Two arms, one gear each: 400 a year. The gear takes the drive from a motor's pinion and passes it to the arm's shaft through a friction clutch, so it must be free to turn on that shaft when the clutch slips.

- Pinion: C45 steel, module 1, 20 teeth, 20 degree pressure angle, toothed over 10 mm. Its axis is 30 mm from the shaft's.
- Shaft: 12 mm, hardened steel, with two flats, 9.6 mm across, that run on under the gear.
- Friction rings of 32 mm outside and 12.4 mm inside are bonded to both faces of the gear with epoxy, and slip on steel plates.
- The clutch slips at 4.5 N m on the arm's shaft, which is the most the teeth see. The arm moves at up to 45 degrees per second, to and fro.
- Spacers of 12 mm diameter stand round the shaft on a radius of 31 mm.

It gets grease at assembly and none after that.

The centre distance settles the teeth: 30 mm at module 1 asks for 60 in all, so the wheel has 40. Its tips reach a radius of 21 mm, 4 mm inside the spacers.

At 4.5 N m the tooth force is 4,500/20 = 225 N. With a face 8 mm wide and a form factor of about 0.39, the root stress is 225 / (8 x 1 x 0.39) = 72 N/mm². Brass carries that at this slow speed. It also runs well on a hardened shaft and a steel pinion with little grease, so the wheel needs no bush. The shaft's flats leave the bore two arcs of 106 degrees to run on; their edges must be smoothed, or they scrape the brass when the clutch slips.

The 8 mm face lies within the pinion's 10 mm, which leaves room for errors along the shaft. The bore is reamed 0.03 mm over the shaft, enough to slip without rocking.

Both faces are flat, with no hub, because the friction rings are bonded to them. Grease goes on the teeth and thinly in the bore; the faces and the rings must stay dry, or the clutch slips below its 4.5 N m. The blank is turned and the teeth are hobbed, thinned by 0.08 mm for backlash.

The part in build123d (millimetres):

```python
"""Shoulder wheel. Runs free on the shaft between the two friction linings."""

import math
from build123d import *

B6001 = (12, 17.1, 28, 8)
MODULE = 1
WHEEL_TEETH = 40
BACKLASH = 0.08
GEAR_W = 8
ADD = Mode.ADD
CUT = Mode.SUBTRACT


def tan(degrees):
    return math.tan(math.radians(degrees))


def circle(d, at=(0, 0)):
    return Face(Wire.make_circle(d / 2, Plane((*at, 0))))


def prism(sketch, axis, a, b):
    """A sketch drawn out from a to b: along x it lies in (y, z), along y in (x, z), along z in (x, y)."""
    plane, way = {"x": (Plane.YZ, Vector(1, 0, 0)), "y": (Plane.XZ, Vector(0, 1, 0)), "z": (Plane.XY, Vector(0, 0, 1))}[axis]
    return Solid.extrude(Pos(way * a) * (plane * sketch), way * (b - a))


def bosses(d, axis, a, b, at=((0, 0),), mode=ADD):
    """Feature: a pattern of round bosses."""
    add([prism(circle(d, p), axis, a, b) for p in at], mode=mode)


def holes(d, axis, a, b, at=((0, 0),)):
    """Feature: a pattern of holes."""
    bosses(d, axis, a, b, at, CUT)


def gear_sketch(teeth):
    """Involute teeth of 20 degrees; one of them lies on +x."""
    pitch = MODULE * teeth / 2
    base, tip, root = pitch * math.cos(math.radians(20)), pitch + MODULE, pitch - 1.25 * MODULE

    def flank_point(r, middle, side):
        pressure = math.acos(min(base / r, 1))
        angle = middle + side * ((math.pi * MODULE / 2 - BACKLASH) / (2 * pitch) + tan(20) - math.radians(20) - math.tan(pressure) + pressure)
        return Vector(r * math.cos(angle), r * math.sin(angle))

    edges, step, start = [], 2 * math.pi / teeth, base if base > root + 0.2 else root
    for middle in (k * step for k in range(teeth)):
        for side in (-1, 1):
            edges.append(Edge.make_three_point_arc(*(flank_point(r, middle, side) for r in (start, pitch, tip))))
            if start > root:
                edges.append(Edge.make_line(flank_point(root, middle, side), flank_point(start, middle, side)))
        edges.append(Edge.make_line(flank_point(tip, middle, -1), flank_point(tip, middle, 1)))
        edges.append(Edge.make_line(flank_point(root, middle, 1), flank_point(root, middle + step, -1)))
    return Face(Wire(edges))


with BuildPart() as part:
    extrude(gear_sketch(WHEEL_TEETH), GEAR_W, dir=(0, 0, 1))
    holes(B6001[0] + 0.03, "z", 0, GEAR_W)

result = part.part
```
